Background: a hand-pumped jack keeps its oil in the space between its pressure cylinder and an outer shell. Design the shell. Heights count from the bottom of the gasket groove in the jack's base.

- Groove: 116.4 mm inside, 126.4 mm outside, with a 3 mm rubber gasket that needs about 20% squeeze. The base's top is at 6 mm.
- Cylinder: 90 mm outside, end face at 167.1 mm with a 1 mm outer chamfer. The shell hangs on that face, clamped by a nut with an M80 thread and an 89 mm flange.
- Oil: at least 680 cm³ between the base's top and the filler, at no pressure.
- Filler: a rubber plug for an 8 mm hole.
- Carrying handle: two studs on opposite sides, each with a 5.8 mm pilot. They lift the jack, at most 20 kg.
- Paintable, oil-tight, 2,000 a year.

With no pressure inside, thin sheet will do. The shell is spun as one cup from 1.9 mm DC01, so it has no seam to leak. The outer shoulder radius of 19 mm lets the sheet flow evenly.

It is 122 mm inside. The ring of oil round the cylinder is then 53.3 cm², and the 135 mm between the base's top and the filler's lower edge hold 719 cm³.

Total height is 166.6 mm. With the lip down on the cylinder's end, metal to metal, the foot stands 2.4 mm above the groove's bottom. That squeezes the gasket by 0.6 mm, however hard the nut is tightened.

The mouth is cut to 80.5 mm after spinning. It clears the M80 thread and leaves a lip 3.75 mm wide on the cylinder's flat end.

The filler hole is 8 mm, 142.6 mm above the foot. The two 6 mm stud holes lie 138.6 mm up, a quarter turn from it.

The part in FreeCAD (millimetres):

```python
"""Shell, foot down at Z = 0, which is 2.4 mm above the groove's bottom.

SHELL_TOP, SHELL_Z, STUD_Z, FILLER_Z and RECESS_Z count from the underside of the jack's base, 36 mm below the groove's bottom.
"""

import FreeCAD as App
import Part
from FreeCAD import Vector

SHELL_ID, SHELL_T, SHELL_TOP, SHELL_R, SHELL_HOLE = 122, 1.9, 205, 19, 80.5
STUD_Z = 177
PILOT_HOLE = 6
GASKET_T = 3
GASKET_SQUEEZE = 0.6
RECESS_Z = 36
FILLER_D = 8
FILLER_Z = 181
SHELL_Z = RECESS_Z + GASKET_T - GASKET_SQUEEZE


def rounded_cylinder(radius, height, fillet):
    body = Part.makeCylinder(radius, height)
    top_edges = [e for e in body.Edges if e.BoundBox.ZMin > height / 2]
    return body.makeFillet(fillet, top_edges)


outside = rounded_cylinder(SHELL_ID / 2 + SHELL_T, SHELL_TOP - SHELL_Z, SHELL_R)
inside = rounded_cylinder(
    SHELL_ID / 2, SHELL_TOP - SHELL_Z - SHELL_T, SHELL_R - SHELL_T
)
shell = outside.cut(inside).cut(Part.makeCylinder(SHELL_HOLE / 2, SHELL_TOP))

filler = Part.makeCylinder(
    FILLER_D / 2, SHELL_ID, Vector(0, 0, FILLER_Z - SHELL_Z), Vector(0, 1, 0)
)
pilot = Part.makeCylinder(
    PILOT_HOLE / 2,
    2 * SHELL_ID,
    Vector(-SHELL_ID, 0, STUD_Z - SHELL_Z),
    Vector(1, 0, 0),
)

result = shell.cut(filler).cut(pilot)
Part.show(result)
```
